Over the open top of a battery module's tray, 53.6×64.6 mm outside, a cover must keep the circuit from touching the controller card that it faces. From the centre of the rim, 3.5 mm posts pass through at (-23.5, 30), (23.5, 28.8) and (23.5, -24.7), a 4.8×13.4 mm connector, long side along y, at (14.8, -22.8), and an inductor at (-3.4, -1.9) that needs a 6.4×6.1 mm opening; at the +y end the circuit runs on between x -25.3 and 5.7 to a cable header, whose leads start at y 35. Two fins of the tray flank it there, level with the rim and out to y 35.4, with their outer faces at x -26.8 and 7.4. The walls have recesses 0.2 mm deep, from the rim to 6.1 mm down, over x ±24.7 at -y, x 8.2 to 24.6 at +y, y -29.9 to 27.5 at -x and y -22.2 to 26.2 at +x; 50,000 covers a year must meet UL 94 V-0 in 40 °C air, with little tooling money.

A 0.2 mm polycarbonate film of V-0 grade does this with one steel-rule die, where a moulded lid would need its own mould. It is cut flat, laid on the rim, and its four adhesive flaps are wiped down into the recesses. At 0.2 mm it fills their depth, so the flaps lie almost flush with the walls. They hang 5.9 mm and stop 0.2 mm short of each recess's foot and ends.

The posts get notches 4.4 mm wide, open to the side. Closed holes of that width would leave only 0.7 mm of film before the fold. The connector's window is 6.8×15.2 mm, which leaves about 1 mm all round for scatter in cutting and laying. At the +y end the film runs out to y 34.2, covering the circuit but stopping 0.8 mm before the header's leads.

The model, in OpenSCAD:

```openscad
// Cover film.

$fn = 96;

CASE_W = 53.6;
CASE_L = 64.6;
CASE_H = 11.1;
WALL = 1.3;
SEAM = 5;  // foot of the recesses for the film's flaps, where the mould parts
CHEEK_X = 7.4;  // outer face of the tray's fin on the +x side of the circuit's run to the header
PLAY = 0.2;
POST_X = 23.5;
POSTS = [[-POST_X, 30], [POST_X, 28.8], [POST_X, -24.7]];
SOCKET_AT = [14.8, -22.8];
FILM_T = 0.2;
FILM_R = 0.2;
FILM_TONGUE = 34.2;
POST_NOTCH = 4.4;
FILM_W = CASE_W - 2 * (FILM_T + FILM_R);  // between the folds
FILM_L = CASE_L - 2 * (FILM_T + FILM_R);
FLAP_DROP = CASE_H - SEAM - PLAY;
FLAPS = [  // middle of the fold, way out, length
    [[0, -FILM_L / 2], [0, -1], 49],
    [[FILM_W / 2, 2], [1, 0], 48],
    [[16.4, FILM_L / 2], [0, 1], 16],
    [[-FILM_W / 2, -1.2], [-1, 0], 57],
];
INDUCTOR_AT = [-3.4, -1.9];
WINDOWS = [[INDUCTOR_AT, 6.4, 6.1], [SOCKET_AT, 6.8, 15.2]];  // the inductor's has room for the die's scatter
WINDOW_R = 0.5;
eps = 0.01;

// Quarter arc about the centre of the fold, from angle a to angle b.
function fold_arc(r, a, b, n = 24) =
    [for (i = [0:n]) let (t = a + (b - a) * i / n) [r * cos(t), r * sin(t) - FILM_R]];

module post_notch() {
    hull()
        for (side = [-1, 1])
            translate([side * POST_NOTCH / 2, 0])
                circle(d = POST_NOTCH);
}

module window(w, l) {
    offset(r = WINDOW_R)
        offset(delta = -WINDOW_R)
            square([w, l], center = true);
}

// The flat middle of the film, between its folds.
module film_face() {
    linear_extrude(FILM_T)
        difference() {
            union() {
                square([FILM_W, FILM_L], center = true);
                // tongue
                translate([-FILM_W / 2, 0])
                    square([FILM_W / 2 + CHEEK_X - WALL, FILM_TONGUE]);
            }
            for (p = POSTS)
                translate([p.x + sign(p.x) * POST_NOTCH / 2, p.y])
                    post_notch();
            for (w = WINDOWS)
                translate(w[0])
                    window(w[1], w[2]);
        }
}

// Section through a fold of the film: x points out over the wall, y up from the rim.
module fold_section() {
    polygon(concat(
        [[-eps, FILM_T]],
        fold_arc(FILM_R + FILM_T, 90, 0),
        [[FILM_R + FILM_T, -FLAP_DROP], [FILM_R, -FLAP_DROP]],
        fold_arc(FILM_R, 0, 90),
        [[-eps, 0]]
    ));
}

module flap(middle, out, length) {
    translate([middle.x, middle.y, 0])
        rotate([0, 0, atan2(out.y, out.x)])
            rotate([90, 0, 0])
                linear_extrude(length, center = true)
                    fold_section();
}

union() {
    film_face();
    for (f = FLAPS)
        flap(f[0], f[1], f[2]);
}
```
